A spraying drone stands on four legs, each joining one rotor arm to a landing skid. Heights are from the ground, radii from the craft's vertical axis.

- Top: the arm's flat underside, 30 mm wide, at height 487. The leg's centre line meets it at radius 174.5.
- Bottom: a level plate of 40 x 60 mm with a 4 mm drain hole in its middle, its top at height 23. The centre line meets it at radius 303.
- A brace, 30 mm deep in the radial plane, lands on the leg's outer face at height 354, at 45 degrees to the leg.
- A cross rail butts against the leg's side at height 160, with an end face 21 mm wide and 30 mm high.
- All neighbours are weldable aluminium.
- Load: 245 N upward at the foot in a hard landing.
- Outdoors, with farm chemicals and daily hosing.
- 80 a year.

The two ends lie 464 mm apart in height and 129 mm in radius, so the leg leans 15.5 degrees and measures 481.5 mm along its centre line. Both neighbours are level, so both ends take the same mitre and the cuts are parallel: one saw setting does for both.

I use 30 x 15 x 1.5 mm tube in 6063-T6, which welds to the neighbours and comes from stock. The 30 mm side lies in the radial plane, where the load bends it. At the brace the centre line is at radius 211, so 245 N x 92 mm / 938 mm³ = 24 MPa. Turned the other way it would be 37 MPa, and the cross rail's 21 mm end would overhang a 15 mm face.

The narrow side also leaves 7.5 mm of the arm's underside free on each side for a fillet weld. The tube vents and drains through the plate's hole, so it needs none of its own.

CAD program (FreeCAD, mm):

```python
"""Leg. Z runs up its centre line from the plate's top; X points away from the craft's axis, square to the leg."""

import FreeCAD as App
import Part
from FreeCAD import Vector
from math import cos, radians, tan

TUBE_W, TUBE_H, TUBE_CORNER, TUBE_WALL = 30, 15, 1, 1.5
ARM_Z = 487
SKID = 20
LEG_SPLAY = 15.5
FOOT_T = 3
LEG_L = (ARM_Z - SKID - FOOT_T) / cos(radians(LEG_SPLAY))


def tube(z, w, h, length):
    outer = Part.makeBox(w, h, length, Vector(-w / 2, -h / 2, z))
    corners = [e for e in outer.Edges if abs(e.BoundBox.ZLength - length) < 0.01]
    outer = outer.makeFillet(TUBE_CORNER, corners)
    inner_w, inner_h = w - 2 * TUBE_WALL, h - 2 * TUBE_WALL
    return outer.cut(Part.makeBox(inner_w, inner_h, length, Vector(-inner_w / 2, -inner_h / 2, z)))


def mitre(at, angle):
    """The line of a saw cut through a tube that lies along Z, from -X to +X."""
    return [Vector(x, -TUBE_H, at + x * tan(radians(angle))) for x in (-TUBE_W, TUBE_W)]


bottom = mitre(0, -LEG_SPLAY)
top = mitre(LEG_L, -LEG_SPLAY)
side = Part.Face(Part.makePolygon([bottom[0], bottom[1], top[1], top[0], bottom[0]]))

leg = tube(-TUBE_W, TUBE_W, TUBE_H, LEG_L + 2 * TUBE_W)
leg = leg.common(side.extrude(Vector(0, 2 * TUBE_H, 0)))

result = leg
Part.show(result)
```
